A cabinet floor, a 1.5 mm steel sheet of about 7 kg, needs carrying from below along two lines, 150 mm in front of and behind its middle. One bearer lies on each line.

Take the middle of the cabinet as x = 0 and the sheet's underside as z = 0. The side rails' undersides are also at z = 0. They are 40 mm wide, centred at x = ±490, each with a slot along its middle that takes M6 screws.

The front bearer has the worst load: 24 N near mid-length from a valve block, and 30 N spread along it. Keep the sag under 1 mm. Stay above z = -40, since the cabinet rolls over door sills. Indoor use, bare hands during service. Forty a year.

The span between screws is 980 mm, so depth matters more than material. A standard 25 x 25 x 3 mm steel angle, sawn to 1,000 mm, lies with one leg flat under the sheet and the other hanging down.

Its second moment of area is about 8,200 mm⁴. With its own 11 N added, it sags about 0.6 mm, or 0.9 mm if it is free to bend sideways as well, at about 30 MPa. A flat bar of 25 x 3 mm has only 56 mm⁴ and would sag by centimetres. The hanging leg reaches z = -25, inside the limit.

Each end has one 6.6 mm hole at x = ±490, for an M6 screw into the rail's slot. The holes lie 15 mm from the heel, which leaves room for the screw head beside the leg. The ends stop 10 mm short of the rails' outer faces. Sawing and drilling leave sharp edges, which could cut bare hands, and zinc plating doesn't remove them. So the edges of both ends and both holes are deburred and chamfered by 0.5 mm before plating. Zinc plating then covers the sawn ends and drilled holes.

The part in CadQuery (millimetres):

```python
"""Floor bearer, drawn upside down: the face at z = 0 lies against the sheet, and the hanging leg points to +z."""

import cadquery as cq

CLEARANCE = 6.6

WIDTH = 1020
PROFILE = 40
HALF = PROFILE / 2
BEARER = (25, 3)
BEARER_L = WIDTH - HALF
BEARER_HEEL = -15
EDGE_BREAK = 0.5  # on the sawn ends and the holes, before plating, for bare hands

(w, t), y = BEARER, BEARER_HEEL
part = (
    cq.Workplane("YZ")
    .polyline([(y, 0), (y + w, 0), (y + w, t), (y + t, t), (y + t, w), (y, w)])
    .close()
    .extrude(BEARER_L / 2, both=True)
)
holes = (
    cq.Workplane("XY")
    .pushPoints([(-(WIDTH / 2 - HALF), 0), (WIDTH / 2 - HALF, 0)])
    .circle(CLEARANCE / 2)
    .extrude(t)
)
part = part.cut(holes)

# the outlines of the sawn ends, and the rims of the holes
result = part.edges("<X or >X or %CIRCLE").chamfer(EDGE_BREAK)
```
